- Clamps the outer rings of a ball screw's thrust bearings in their housing, and holds the seal that keeps the screw's grease out of them.
- Datum: the bearings' upper face, z = 0.
- The outer ring's face runs from 32 to 37 mm diameter. The inner ring, 21.8 mm across, turns at z = 0.
- Housing thread: M40 × 1, open at the top, where the housing ends at z = 7 mm.
- The screw's ground collar, 18 mm, passes from z = 0 to 7 mm.
- Seal: 18 × 26 × 4 mm, pressed in. It must not touch the inner ring.
- A rubber stop ring, 32 mm outside, is bonded on top after tightening and passes down 2,730 N.
- Tightened to 30 N m from above.
- 60 a year.

A threaded steel ring does both jobs. It is turned from C45, 7 mm thick, so that it ends flush with the housing and gives the stop ring a flat seat.

The seal's seat is bored from below, 26 mm wide and 4.5 mm deep. The 4 mm seal pressed to its floor stays 0.5 mm above the turning inner ring. A 2.5 mm shelf remains over the seal. Its 21 mm bore clears the collar by 1.5 mm all round.

Outside the seat, the flat underside covers the whole end face of the outer ring.

For tightening there are two 3 mm holes, 4 mm deep, on a 33 mm circle. They take a pin spanner from above, the only side that can be reached, and leave 2 mm of wall to the seal's seat. Chamfers of 0.7 mm start the fine thread.

The part in build123d (millimetres):

```python
"""Housing nut. Clamps the thrust bearings' outer rings, and holds the seal that keeps the screw's grease from them and from the belt."""

from build123d import *

LEAD_IN = 0.5
HOUSING_NUT_D, HOUSING_NUT_T, HOUSING_NUT_BORE, HOUSING_NUT_PINS = 40, 7, 21, (3, 33)  # holes for a pin spanner: diameter, circle
RING_NUT_EDGE = 0.7
PIN_HOLE_DEEP = 4
SEAL_OD = 26
SEAL_SEAT_DEEP = 4.5
UP = (Align.CENTER, Align.CENTER, Align.MIN)
DOWN = (Align.CENTER, Align.CENTER, Align.MAX)


def sunk(diameter, depth):
    """A flat-bottomed hole, down from the current locations."""
    Cylinder(diameter / 2, depth, align=DOWN, mode=Mode.SUBTRACT)


def mouth(diameter):
    """The lead-in of a bore, down from the current locations."""
    Cone(diameter / 2, diameter / 2 + LEAD_IN, LEAD_IN, align=DOWN, mode=Mode.SUBTRACT)


def underside(z=0):
    return Location((0, 0, z), (180, 0, 0))


def sleeve(outside, bore, length, edge=0):
    """A plain ring on z = 0, with its outer edges chamfered by edge."""
    with BuildPart() as ring:
        Cylinder(outside / 2, length, align=UP)
        if edge:
            chamfer(ring.edges().filter_by(GeomType.CIRCLE), edge)
        Hole(bore / 2)
    return ring.part


def threaded_ring(across, thick, bore, pins):
    """A ring that is threaded outside, with two holes for a pin spanner in its upper face."""
    with BuildPart() as ring:
        add(sleeve(across, bore, thick, RING_NUT_EDGE))
        with Locations((0, 0, thick)), PolarLocations(pins[1] / 2, 2):
            sunk(pins[0], PIN_HOLE_DEEP)
    return ring.part


with BuildPart() as nut:
    add(threaded_ring(HOUSING_NUT_D, HOUSING_NUT_T, HOUSING_NUT_BORE, HOUSING_NUT_PINS))
    with Locations(underside()):
        sunk(SEAL_OD, SEAL_SEAT_DEEP)
        mouth(SEAL_OD)

result = nut.part
```
